- Last stretch and mouth of a downward-facing loudspeaker horn under a drone. It also carries the driver and sheds its heat. 60 a year.
- Datum: centre of its top face, 267 mm above the ground; the mouth must stay 100 mm clear.
- Above: a nylon neck, 90 mm outside and 76 mm inside, with pilot holes for 2.9 mm screws at radius 41, every 90°, and two 3 mm pegs at radius 41, at 45° and 225°.
- Driver: 480 g, with a threaded nose of 34.9 mm diameter that points down, a 70 mm shoulder and a nut 6 mm high.
- Inside: an inner horn with a flat flange, 91 mm across, under the top. Its reflector is 63 mm across and ends 79 mm below it.
- The mouth must load the sound fully from 800 Hz.
- Landing: three times the weight.

A round, thin shell that must conduct heat is a job for spinning: one mandrel, and 5052-H32 sheet, 0.8 mm thick. The driver clamps straight onto the flat top, through a 35.4 mm hole, and the whole cone becomes its heat sink.

The flat is 92 mm across inside, just enough for the inner horn's flange. From there the wall opens at 14.5° over 112 mm. The mouth's radius of 76.6 mm loads fully from 343 / (2π × 0.0766) = 713 Hz, and it hangs 155 mm above the ground. The reflector ends well inside, so the cone also guards it.

At the mouth the edge turns outward in a small lip, to 158 mm. It stiffens the thin rim.

Six holes of 3.6 mm take the four screws and the two pegs. One size serves for all, so a single drill and jig do the job after spinning.

The model, in CadQuery:

```python
"""Cone. Mouth up, as it is spun."""

import math
import cadquery as cq

M3_COARSE = 3.6
CONE_FLAT, CONE_BEND, CONE_FLARE, CONE_H = 46, 3, 14.5, 112  # the flat's radius, the inside bend, the half angle
RIM_H, RIM_TURN = 2, 60  # the mouth's lip
CONE_T = 0.8
CONE_HOLE = 35.4
CONE_SCREW_R = 41


def polar(radius, angle, across=0):
    c, s = math.cos(math.radians(angle)), math.sin(math.radians(angle))
    return radius * c - across * s, radius * s + across * c


CONE_SCREWS = [polar(CONE_SCREW_R, 90 * k) for k in range(4)]
bend = cq.Vector(CONE_FLAT, CONE_T + CONE_BEND)
CONE_KNEE = bend + cq.Vector(polar(CONE_BEND, -CONE_FLARE))  # inside, where the bend ends
CONE_RIM = cq.Vector(CONE_KNEE.x + (CONE_H - RIM_H - CONE_KNEE.y) * math.tan(math.radians(CONE_FLARE)), CONE_H - RIM_H)  # inside, where the lip begins
CONE_PEGS = [polar(CONE_SCREW_R, 45 + 180 * k) for k in range(2)]

out, lip = cq.Vector(polar(CONE_T, -CONE_FLARE)), cq.Vector(polar(1, -CONE_FLARE - RIM_TURN))
centre = CONE_RIM + cq.Vector(polar(CONE_BEND, -CONE_FLARE))
edge = [centre - lip * r for r in (CONE_BEND, CONE_BEND - CONE_T)]

# directions to the middle of each arc
bend_mid = cq.Vector(polar(1, -(90 + CONE_FLARE) / 2))
lip_mid = cq.Vector(polar(1, -CONE_FLARE - RIM_TURN / 2))

cone = (
    cq.Workplane("XZ")
    .moveTo(CONE_FLAT, 0)
    .lineTo(CONE_HOLE / 2, 0)
    .lineTo(CONE_HOLE / 2, CONE_T)
    .lineTo(CONE_FLAT, CONE_T)
    .threePointArc(bend + bend_mid * CONE_BEND, CONE_KNEE)
    .lineTo(CONE_RIM.x, CONE_RIM.y)
    .threePointArc(centre - lip_mid * CONE_BEND, edge[0])
    .lineTo(edge[1].x, edge[1].y)
    .threePointArc(centre - lip_mid * (CONE_BEND - CONE_T), CONE_RIM + out)
    .lineTo((CONE_KNEE + out).x, (CONE_KNEE + out).y)
    .threePointArc(bend + bend_mid * (CONE_BEND + CONE_T), (CONE_FLAT, 0))
    .close()
    .revolve(360, (0, 0), (0, 1))
)
holes = (
    cq.Workplane("XY")
    .pushPoints(CONE_SCREWS + CONE_PEGS)
    .circle(M3_COARSE / 2)
    .extrude(2 * CONE_T, both=True)
)

result = cone.cut(holes)
```
